Each arm of a folding drone swings 117° by hand about one of these; with four arms that makes 120,000 a year. Heights in mm from the plastic body's hinge seat.

Below the seat is a blind hole, 3.55 across and 4 deep, in ABS. Above it turn a cam and an arm, both bored 3.15. The arm's top is at 10.4, and its underside stands 0.1 clear of the seat. An M2 x 4 screw with a flat head, 6 across, closes the top and keeps the arm on without clamping it. The upper shell holds that head sideways with 0.05 of play all round.

A spring pushes the arm up against the head with 18 N for the product's whole life. In a hard landing the arm pushes sideways with 127 N at height 1.2, and with 127 N the other way at 10.2. Outdoor use, dry, no lubrication.

The sideways couple is 127 x 9 = 1,140 N mm. On a 3 mm pin held at the foot alone that is 430 MPa, too much for soft steel. The upper shell catches the screw's head after 0.05 mm and takes its share, so I keep 3 mm, which runs in the 3.15 mm bores; a landing test must confirm it.

The shape is a headed blank: a 3.6 mm foot, 4 mm long, under a plain shank. At 120,000 a year cold heading in C10C forms it without turning. The foot is knurled to grip the ABS; 18 N over its surface is under 0.5 MPa, which should limit creep.

The shank ends at 10.41 mm, so the screw tightens on steel and leaves the arm free. The M2 thread is 4.6 mm deep for the 4 mm screw, in a hole drilled to 5.4 mm. The lower half stays solid, where bending is greatest. Nickel plating keeps off rust.

CAD program (CadQuery, mm):

```python
"""Hinge pin."""

import cadquery as cq

ROOT_H = 7.9
PIN_D = 3
PIN_FOOT = (3.6, 4)
PIN_TAPPED = 4.6
PIN_DRILLED = 5.4
END_PLAY = 0.1
TRUNNION, THRUST_PAD = (8.4, 2.2), (-3, -1.8, 2.6, 0.2)  # the pad's ends along the arm, its width and height
PIN_TOP_Z = ROOT_H + TRUNNION[1] + THRUST_PAD[3] + 0.01


def pin_profile():
    """Half section of the hinge pin, with the top of its foot on z = 0. The knurl is not drawn: the foot has the diameter over its ridges."""
    r, foot, deep, top = PIN_D / 2, PIN_FOOT[0] / 2, PIN_FOOT[1], END_PLAY + PIN_TOP_Z
    return [(0, -deep), (foot - 0.3, -deep), (foot, 0.4 - deep), (foot, -0.15), (r, 0), (r, top - 0.3), (r - 0.15, top), (0, top)]


def make_hinge_pin():
    """Tapped M2 for the hinge screw."""
    return (
        cq.Workplane("XZ")
        .polyline(pin_profile())
        .close()
        .revolve(360, (0, 0), (0, 1))
        .faces(">Z")
        .workplane()
        .cboreHole(1.6, 2, PIN_TAPPED, PIN_DRILLED)
    )


result = make_hinge_pin()
```
